Keep dirt out of two air ports between our test bench and the customer's machine. The ports are G1/8, 9.73 mm over the thread with an 8.8 mm core, threaded 8 mm deep, side by side at 16 mm centres on a flat pad, 16 mm wide and 0.5 mm high. The sides of the cap that carries the pad run along the row of ports, 22 mm from their middles. Each gets its own closure.

It is pushed in by hand, must survive shipping vibration, and has to come out with gloved fingers and no tool. It must not leave anything behind in the thread. There is no pressure on it. It gets thrown away after use, so it should cost next to nothing; we need 6,000 a year.

Cheap, soft and quick to fit points to one moulding in LDPE, which gives way to the thread without splintering.

The stem is 8.7 mm across and 6 mm long, so it slips into the 8.8 mm core. Eight ribs, 0.5 mm wide and 9.8 mm across their tips, provide the grip: the thread's crests press into them. Thin ribs need little push and tolerate variation in the port better than a full-diameter stem.

A 15.5 mm flange covers the port and leaves 0.5 mm to its neighbour at 16 mm centres. From it a pull ring reaches 24.6 mm from the port's middle. Pointed at a side of the cap, it stands 2.6 mm over the edge, where a gloved finger gets behind it. It is 12.8 mm wide at most, so two lie side by side, and its end bar thickens to 1.6 mm for gloved fingers.

The stem is hollow from outside. That keeps the flange at 0.9 mm and the stem's wall at 0.9 to 1.3 mm, which saves plastic and cools quickly.

The part in FreeCAD (millimetres):

```python
"""Transit plug."""

import math

import FreeCAD as App
import Part
from FreeCAD import Vector

TRANSIT_FLANGE_D, TRANSIT_WALL, TRANSIT_STEM_D, TRANSIT_STEM_L = 15.5, 0.9, 8.7, 6
TRANSIT_RIBS, TRANSIT_RIB_D, TRANSIT_RIB_W = 8, 9.8, 0.5  # the crests of the port's thread bite into these ribs
TAB_L = 24.5
TAB_W = 12.4
TAB_BAR = 2.6
TAB_GRIP = (3.5, 1.6)


def rounded_rectangle(x, length, width, radius, z=0):
    """A wire with rounded corners, centred on (x, 0) at height z."""
    dx, dy = length / 2, width / 2
    ix, iy = dx - radius, dy - radius
    up = Vector(0, 0, 1)
    return Part.Wire([
        Part.makeCircle(radius, Vector(x + ix, iy, z), up, 0, 90),
        Part.makeLine(Vector(x + ix, dy, z), Vector(x - ix, dy, z)),
        Part.makeCircle(radius, Vector(x - ix, iy, z), up, 90, 180),
        Part.makeLine(Vector(x - dx, iy, z), Vector(x - dx, -iy, z)),
        Part.makeCircle(radius, Vector(x - ix, -iy, z), up, 180, 270),
        Part.makeLine(Vector(x - ix, -dy, z), Vector(x + ix, -dy, z)),
        Part.makeCircle(radius, Vector(x + ix, -iy, z), up, 270, 360),
        Part.makeLine(Vector(x + dx, -iy, z), Vector(x + dx, iy, z)),
    ])


def countersink(d, depth, z):
    """A 90 degree lead-in of d across, down from height z."""
    return Part.makeCone(d / 2 - depth, d / 2, depth, Vector(0, 0, z - depth))


def profile(points):
    """A face in the XZ plane through (x, z)."""
    corners = [Vector(x, 0, z) for x, z in points]
    return Part.Face(Part.makePolygon(corners + corners[:1]))


def turned(points):
    """A body of revolution about z through (radius, z)."""
    return profile(points).revolve(Vector(0, 0, 0), Vector(0, 0, 1), 360)


stem, flange, wall = TRANSIT_STEM_D / 2, TRANSIT_FLANGE_D / 2, TRANSIT_WALL

# the flange and its pull ring
tab_length = TAB_L - TAB_GRIP[0] / 2
tab = Part.makeBox(tab_length, TAB_W, wall, Vector(-tab_length, -TAB_W / 2, 0))
opening = rounded_rectangle((TAB_GRIP[0] - TAB_L - flange - 0.5) / 2,
                            TAB_L - TAB_GRIP[0] - flange - 0.5, TAB_W - 2 * TAB_BAR, 1)
tab = tab.cut(Part.Face(opening).extrude(Vector(0, 0, wall)))
disc = Part.makeCylinder(flange, wall)

inset = TAB_GRIP[1] * math.tan(math.radians(3))
grip_x, grip_l, grip_w = TAB_GRIP[0] / 2 - TAB_L, TAB_GRIP[0] + 0.2, TAB_W + 0.4
grip = Part.makeLoft([
    rounded_rectangle(grip_x, grip_l, grip_w, 1.5),
    rounded_rectangle(grip_x, grip_l - 2 * inset, grip_w - 2 * inset, 1.5 - inset, TAB_GRIP[1]),
], True, True)

body = turned([(0, 0), (stem, 0), (stem, -TRANSIT_STEM_L / 2), (stem - 0.6, -TRANSIT_STEM_L), (0, -TRANSIT_STEM_L)])
tip = [e for e in body.Edges
       if isinstance(e.Curve, Part.Circle) and abs(e.CenterOfMass.z + TRANSIT_STEM_L) < 1e-4]
body = body.makeFillet(0.8, tip)

side = profile([(stem - 0.5, 0), (TRANSIT_RIB_D / 2, 0), (TRANSIT_RIB_D / 2, -TRANSIT_STEM_L / 3), (stem - 0.5, 1.5 - TRANSIT_STEM_L)])
rib = side.translated(Vector(0, -TRANSIT_RIB_W / 2, 0)).extrude(Vector(0, TRANSIT_RIB_W, 0))
ribs = [rib.rotated(Vector(0, 0, 0), Vector(0, 0, 1), i * 360 / TRANSIT_RIBS) for i in range(TRANSIT_RIBS)]

plug = tab.fuse(disc).removeSplitter()
plug = plug.fuse(grip).removeSplitter()
plug = plug.multiFuse([body] + ribs).removeSplitter()
plug = plug.cut(Part.makeCone(stem - wall - 0.6, stem - wall, TRANSIT_STEM_L, Vector(0, 0, wall - TRANSIT_STEM_L)))
plug = plug.cut(countersink(2 * stem, wall, wall))

result = plug.removeSplitter()
Part.show(result)
```
